Please design the middle of a servo motor's housing, 86 mm square and 134 mm long. Heights are from its rear end.

- Brackets close both ends with 81.4 g6 spigots, 5.5 long, each with an O-ring. Four M4 x 12 screws a side sit on an 89 mm circle, at 58° from the outlet side and every 90°; up to 9.3 mm enters the frame.
- The steel stator stack, 81.1 +0.018/0 and 91 long, starts at 19 mm. It must stay put under 12.5 N m at 98 °C. Its rear end ring is 78 mm across.
- M6 mounting bolts on a 100 mm circle, at the corners, run alongside with their 10 mm heads and key.
- On one side sits a 43 x 36 outlet, centred at 20 mm, with M3 screws on 36 (across) x 25. Its gasket runs inside the screws. Three 1.8 mm cores and an earth screw need access within it, behind the stack.

IP67, 6,000 a year.

The section is the same all along, so it is extruded in 6063-T6, sawn and bored. A casting would need draft that the 2.5 mm wall at mid-side can't give.

The stator seat is 81 M7. The least grip of 0.1 mm lasts 107 K above room temperature, past 98 °C. A hole for a 3 mm dowel, 25.5 mm up, backs the fit up; it lies inside the outlet's gasket, so it can't leak. Behind the stack a shoulder of 79.4 mm stops it and still clears the 78 mm end ring.

Both ends have registers of 81.4, 6 deep, so the spigots never bottom. A lead-in of 0.4 x 0.7 eases the O-rings in. The M4 threads are 11 deep.

The corners are relieved to a 6 mm radius about each mounting bolt, 1 mm more than its head.

The outlet's seat is milled 0.3 deep. Its M3 threads lie outside the gasket, so they are blind. The cores pass a 9.2 x 4.4 slot, beside the earth thread.

CAD program (CadQuery, mm):

```python
"""Frame. z = 0 is the rear end."""

from math import cos, radians, sin, tan
import cadquery as cq

FLANGE = 86
FLANGE_T = 8
MOUNT_PCD = 100
TIE_PCD, TIE_ANGLE = 89, 58  # the M4 screws that hold the brackets on the frame
LENGTH = 166  # flange face to the end of the cover
LEAD_IN = 0.5
EDGE_BREAK = 0.3  # on the cut edges of frame and brackets that a hand meets
TAP_DRILL = {3: 2.5, 4: 3.3, 5: 4.2}
DRILL_POINT = 140
FRAME_Z = 24
FRAME_BORE = 81
FRAME_REAR_BORE, STATOR_STOP_D, STATOR_STOP_L = 80.5, 79.4, 2.5  # room round the connection board, and the shoulder behind the stack
RELIEF_R, FRAME_EDGE_R = 6, 1  # room for the mounting bolts and their key
REGISTER_D = 81.4
REGISTER_DEPTH = 6
REGISTER_LEAD_IN = (0.4, 0.7)  # wide and deep, for the O-ring
TIE_TAP_DEPTH = 11
TIE_DRILL_DEPTH = 13
LAMINATION_T = 0.5
STACK_Z = 43
STATOR_PIN_D = 3
SHEETS_BEHIND_PIN = 10
KEY_GRIP = 0.02
OUTLET_W = 43
OUTLET_L = 36
OUTLET_Z = 44
OUTLET_SCREWS = (36, 25)
PAD_DEPTH = 0.3
PAD_R = 3
OUTLET_TAP_DEPTH = 4.2
OUTLET_DRILL_DEPTH = 5
WINDOW, WINDOW_Z, EARTH_Y, EARTH_Z = (9.2, 4.4), 32.5, 8.5, 33
FRAME_L = LENGTH - FLANGE_T - FRAME_Z
STATOR_PIN_Z = STACK_Z + SHEETS_BEHIND_PIN * LAMINATION_T + STATOR_PIN_D / 2
PAD_X = FLANGE / 2 - PAD_DEPTH


def polar(r, angle):
    return r * cos(radians(angle)), r * sin(radians(angle))


def ring_of(r, count, start):
    return [polar(r, start + 360 * k / count) for k in range(count)]


def lean(height, draft):
    """How far a drafted wall leans over a height."""
    return height * tan(radians(draft))


MOUNT_HOLES = ring_of(MOUNT_PCD / 2, 4, 45)
TIE_HOLES = ring_of(TIE_PCD / 2, 4, TIE_ANGLE)
OUTLET_HOLES = [(x * OUTLET_SCREWS[0] / 2, y * OUTLET_SCREWS[1] / 2) for x, y in ((1, 1), (-1, 1), (-1, -1), (1, -1))]


def revolved(points):
    """A section (r, z) revolved about z."""
    return cq.Workplane("XZ").polyline(points).close().revolve(360, (0, 0, 0), (0, 1, 0))


def tapped_hole(d, tap_depth, drill_depth):
    """A blind tapped hole that goes down from z = 0."""
    core = TAP_DRILL[d] / 2
    return revolved([(0, 0), (d / 2, 0), (d / 2, -tap_depth), (core, -tap_depth), (core, -drill_depth),
                     (0, -drill_depth - lean(core, 90 - DRILL_POINT / 2))])


def frame_block():
    """The square of the frame, relieved at the corners for the mounting bolts."""
    start = MOUNT_HOLES[0][0] - RELIEF_R
    relief = FLANGE - 2 * start

    def at_side(edge):
        center = edge.Center()
        return max(abs(center.x), abs(center.y)) > FLANGE / 2 - FRAME_EDGE_R

    return (
        cq.Workplane("XY")
        .rect(FLANGE, FLANGE)
        .extrude(FRAME_L)
        .rarray(FLANGE, FLANGE, 2, 2)
        .rect(relief, relief)
        .cutThruAll()
        .edges("|Z").filter(lambda e: not at_side(e)).fillet(RELIEF_R)
        .edges("|Z").filter(at_side).fillet(FRAME_EDGE_R)
    )


def frame_bore_contour():
    """Through the frame from the rear end: register, room for the board, stator shoulder, stator seat, register."""
    register, room, stop, seat = REGISTER_D / 2, FRAME_REAR_BORE / 2, STATOR_STOP_D / 2, FRAME_BORE / 2
    shoulder, (wide, deep) = STACK_Z - FRAME_Z, REGISTER_LEAD_IN
    return [(register + wide, 0), (register, deep), (register, REGISTER_DEPTH), (room, REGISTER_DEPTH),
            (room, shoulder - STATOR_STOP_L - 1), (stop, shoulder - STATOR_STOP_L), (stop, shoulder), (seat, shoulder),
            (seat, FRAME_L - REGISTER_DEPTH - 1), (register, FRAME_L - REGISTER_DEPTH), (register, FRAME_L - deep), (register + wide, FRAME_L)]


def side_plane(x, z):
    """On the outlet's side of the motor, looking out: its x runs across the motor, its y up."""
    return cq.Workplane("YZ", origin=(x, 0, z))


frame = frame_block().faces("|Z").edges().chamfer(EDGE_BREAK)
frame = frame.cut(revolved([(0, 0), *frame_bore_contour(), (0, FRAME_L)]))

tie_hole = tapped_hole(4, TIE_TAP_DEPTH, TIE_DRILL_DEPTH)
for x, y in TIE_HOLES:
    frame = frame.cut(tie_hole.translate((x, y, FRAME_L)))
    frame = frame.cut(tie_hole.rotate((0, 0, 0), (1, 0, 0), 180).translate((x, y, 0)))

# Bare seat for the outlet; inside its gasket lie the phase cores' window, the stator pin's hole and the earth thread
frame = frame.cut(
    side_plane(PAD_X, OUTLET_Z - FRAME_Z)
    .rect(OUTLET_W + 1, OUTLET_L + 1)
    .extrude(1)
    .edges("|X").fillet(PAD_R + LEAD_IN)
)
frame = frame.cut(
    side_plane(PAD_X, OUTLET_Z - FRAME_Z)
    .moveTo(0, WINDOW_Z - OUTLET_Z).slot2D(*WINDOW)
    .moveTo(0, STATOR_PIN_Z - OUTLET_Z).circle((STATOR_PIN_D - KEY_GRIP) / 2)
    .moveTo(EARTH_Y, EARTH_Z - OUTLET_Z).circle(3 / 2)
    .extrude(-10)
)

# The outlet's threads lie outside its gasket, so they are blind
outlet_hole = tapped_hole(3, OUTLET_TAP_DEPTH, OUTLET_DRILL_DEPTH).rotate((0, 0, 0), (0, 1, 0), 90)
for x, y in OUTLET_HOLES:
    frame = frame.cut(outlet_hole.translate((PAD_X, x, OUTLET_Z - FRAME_Z + y)))

result = frame
```
